Plate that ties a hip drive to the pelvic side arm of a walking exoskeleton and limits the leg's swing. Datum: hip axis, x backward, y up, mm.

- Drive housing: M6 threads at (60, ±38) and (111, ±34); 8 mm hollow dowels round the first two.
- Side arm: M6 threads at x −31 and 9, y 95.5 and 112.5; 6 mm dowels at (−34, 104) and (0, 104). Its lower edge is at y 89.
- Leg arm: hub radius 32, arm 40 wide, in the same plane. It swings from 30° behind straight down to 120° forward; metal contact 5° beyond.
- Two rubber stop pads, 18 × 14 × 12.
- Encoder plate: M4 screws at (−35, 68), (73, −38), (−17, 112), (94, 38); 4 mm dowels at (−17, 102), (94, −38).
- Encoder lead: 2.8 mm thick, passes through the plate at (96, 12).
- Cover leaves y 122 at the top.
- Loads: 110 Nm about the axis; 101 Nm bending it sideways.
- 60 a year, for left and right hips.

The plate lies in the plane of the arm, so it becomes a ring round the hub, open where the arm swings. The 69 mm bore clears the hub by 2.5 mm. The ring's two ends are the hard stops, 5° beyond the range. Each has a pocket for a rubber pad that stands 3.2 mm proud at 47 mm radius, so the arm meets rubber about half a degree past its range. The pad must be of about 95 Shore A to take 4 J before the arm meets metal; in the usual 70 Shore A it takes under 1 J.

Sideways bending sets the section. A broad web rises to the side arm and stops at y 120, under the cover. At the lower row of screws it is 64.3 mm wide, less two 6.6 mm holes: 101 Nm on 51.1 × 12² / 6 = 1,226 mm³ gives 82 MPa. The neck between the bore and the web's foot is stressed more. It is 40 mm wide and lies at 54° to x, so it takes the 101 Nm as 60 Nm of bending and 81 Nm of torsion: 60 Nm on 40 × 12² / 6 = 960 mm³ is 62 MPa, and 81 Nm on 0.27 × 40 × 12² = 1,555 mm³ is 52 MPa of shear, together √(62² + 3 × 52²) = 109 MPa. 7075-T6 yields at about 460 MPa, so it holds. The side arm's dowels, 34 mm apart, take the 110 Nm as 3.2 kN each.

It is milled from 12 mm 7075 plate. Every hole and pocket goes straight through, so the same piece turned over serves the other hip.

The part in FreeCAD (millimetres):

```python
"""Hip yoke. A broad web ties the tab for the side arm to the housing's screws."""

import math
import FreeCAD as App
import Part
from FreeCAD import Vector

HIP_RANGE = (-30, 120)
CLEAR = {3: 3.4, 4: 4.5, 5: 5.5, 6: 6.6, 8: 9}


def polar(r, angle):
    return r * math.cos(math.radians(angle)), r * math.sin(math.radians(angle))


def both(*points):
    """Points and their twins across the x axis."""
    return [(x, s * y) for x, y in points for s in (1, -1)]


HOUSING_R = 46
TAIL_X = 120
TAIL_Y = 45
YOKE_SCREWS = both((60, 38), (111, 34))
DOWEL_D = 6
RING_DOWELS = YOKE_SCREWS[:2]
RING_DOWEL_D = 8
PLATE_T = 12
LINK_W = 40
YOKE_R, YOKE_BORE, OVERTRAVEL = 66, 34.5, 5
YOKE_WINDOW = (50, 86, 0)  # size and place
BUFFER, BUFFER_X, BUFFER_PROUD = (18, 14), 47, 3.2  # in rubber of about 95 Shore A it takes 4 J before the arm meets metal
SWING = (-90 - HIP_RANGE[1], -90 - HIP_RANGE[0])  # the arm's ends, from the tail
PLATE_POSTS = [(-35, 68), (73, -38), (-17, 112), (94, 38)]
PLATE_DOWELS, PLATE_DOWEL_D = [(-17, 102), (94, -38)], 4
BEAM_Z = 104
TAB_H = 32
SIDE_ARM_LAP, SIDE_ARM_DOWELS = both((-31, 8.5), (9, 8.5)), [(-34, 0), (0, 0)]
ORIGIN, UP = Vector(0, 0, 0), Vector(0, 0, 1)


def prism(wire, z0, z1):
    face = Part.Face(wire)
    face.translate(Vector(0, 0, z0))
    return face.extrude(Vector(0, 0, z1 - z0))


def outline(points):
    """A closed wire through (x, y) corners."""
    return Part.makePolygon([Vector(x, y, 0) for x, y in points + points[:1]])


def sector(start, end, r=300):
    return outline([(0, 0)] + [polar(r, start + (end - start) * k / 4) for k in range(5)])


def drop(r, x, y, corner):
    """A circle about the origin, drawn out along x into a tail of half width y with rounded corners."""
    centre = Vector(x - corner, y - corner, 0)
    side = math.degrees(math.atan2(centre.y, centre.x) + math.acos((r - corner) / centre.Length))
    upper = [
        Vector(*polar(r, side), 0),
        centre + Vector(*polar(corner, side), 0),
        centre + Vector(*polar(corner, side / 2), 0),
        centre + Vector(corner, 0, 0),
    ]
    lower = [Vector(p.x, -p.y, 0) for p in upper]
    return Part.Wire([
        Part.Arc(upper[0], Vector(-r, 0, 0), lower[0]).toShape(),
        Part.LineSegment(lower[0], lower[1]).toShape(),
        Part.Arc(lower[1], lower[2], lower[3]).toShape(),
        Part.LineSegment(lower[3], upper[3]).toShape(),
        Part.Arc(upper[3], upper[2], upper[1]).toShape(),
        Part.LineSegment(upper[1], upper[0]).toShape(),
    ])


def upright_edges(shape):
    return [e for e in shape.Edges
            if isinstance(e.Curve, Part.Line) and abs(e.tangentAt(e.FirstParameter).z) > 0.999]


def holes(shape, points, d):
    return shape.cut([Part.makeCylinder(d / 2, 2 * PLATE_T, Vector(x, y, -PLATE_T)) for x, y in points])


def stop_faces():
    """Angles of the arm at its two stops, each with the side on which the yoke lies."""
    return [(SWING[0] - OVERTRAVEL, -1), (SWING[1] + OVERTRAVEL, 1)]


def on_stop_face(edge):
    for angle, side in stop_faces():
        p = App.Rotation(UP, -angle).multVec(edge.CenterOfMass)
        if abs(side * p.y - LINK_W / 2) < 1e-3:
            return True
    return False


def stop_buffer(angle, side):
    """The seat of a buffer, rounded where it lies in the yoke."""
    y = side * (LINK_W / 2 - BUFFER_PROUD + BUFFER[1] / 2)
    seat = Part.makeBox(BUFFER[0], BUFFER[1], 2 * PLATE_T,
                        Vector(BUFFER_X - BUFFER[0] / 2, y - BUFFER[1] / 2, -PLATE_T))
    seat = seat.makeFillet(3.2, [e for e in upright_edges(seat) if side * e.CenterOfMass.y > abs(y)])
    return seat.rotated(ORIGIN, UP, angle)


def yoke(reach):
    """A flat ring round the hub, open where the arm swings: its two ends are the hard stops."""
    ring = Part.makeCylinder(YOKE_R, PLATE_T, Vector(0, 0, -PLATE_T / 2))
    housing = prism(drop(HOUSING_R, TAIL_X, TAIL_Y, 12), -PLATE_T / 2, PLATE_T / 2)
    body = housing.fuse([ring, reach]).removeSplitter()

    # the bore's seam lies in the opening
    bore = Part.makeCylinder(YOKE_BORE, 2 * PLATE_T, Vector(0, 0, -PLATE_T))
    body = body.cut(bore.rotated(ORIGIN, UP, 180))
    body = body.cut(prism(sector(*SWING), -PLATE_T, PLATE_T))
    for angle, _ in stop_faces():
        arm = Part.makeBox(200, LINK_W, 2 * PLATE_T, Vector(0, -LINK_W / 2, -PLATE_T))
        body = body.cut(arm.rotated(ORIGIN, UP, angle))
    body = body.removeSplitter()

    # inside corners, where the web runs into the tab and the housing
    body = body.makeFillet(7, [e for e in upright_edges(body)
                               if 30 < e.CenterOfMass.x < 70 and e.CenterOfMass.y > 40])
    # outside corners, at the ends of the stop faces
    body = body.makeFillet(2, [e for e in upright_edges(body) if on_stop_face(e)])

    body = holes(body, [YOKE_WINDOW[1:]], YOKE_WINDOW[0])
    for angle, side in stop_faces():
        body = body.cut(stop_buffer(angle, side))
    body = holes(body, YOKE_SCREWS, CLEAR[6])
    body = holes(body, RING_DOWELS, RING_DOWEL_D)
    body = holes(body, PLATE_POSTS, 4)
    return holes(body, PLATE_DOWELS, PLATE_DOWEL_D)


def on_tab(points):
    """Places on the side arm, as the hip yoke has them."""
    return [(x, BEAM_Z + y) for x, y in points]


top = BEAM_Z + TAB_H / 2
web = prism(outline([(-42, 41), (-38, top), (16, top), (36, 66), (70, 41)]), -PLATE_T / 2, PLATE_T / 2)
web = web.makeFillet(5, [e for e in upright_edges(web) if e.CenterOfMass.y > top - 1])

plate = yoke(web)
plate = holes(plate, on_tab(SIDE_ARM_LAP), CLEAR[6])
plate = holes(plate, on_tab(SIDE_ARM_DOWELS), DOWEL_D)

result = plate.removeSplitter()
Part.show(result)
```
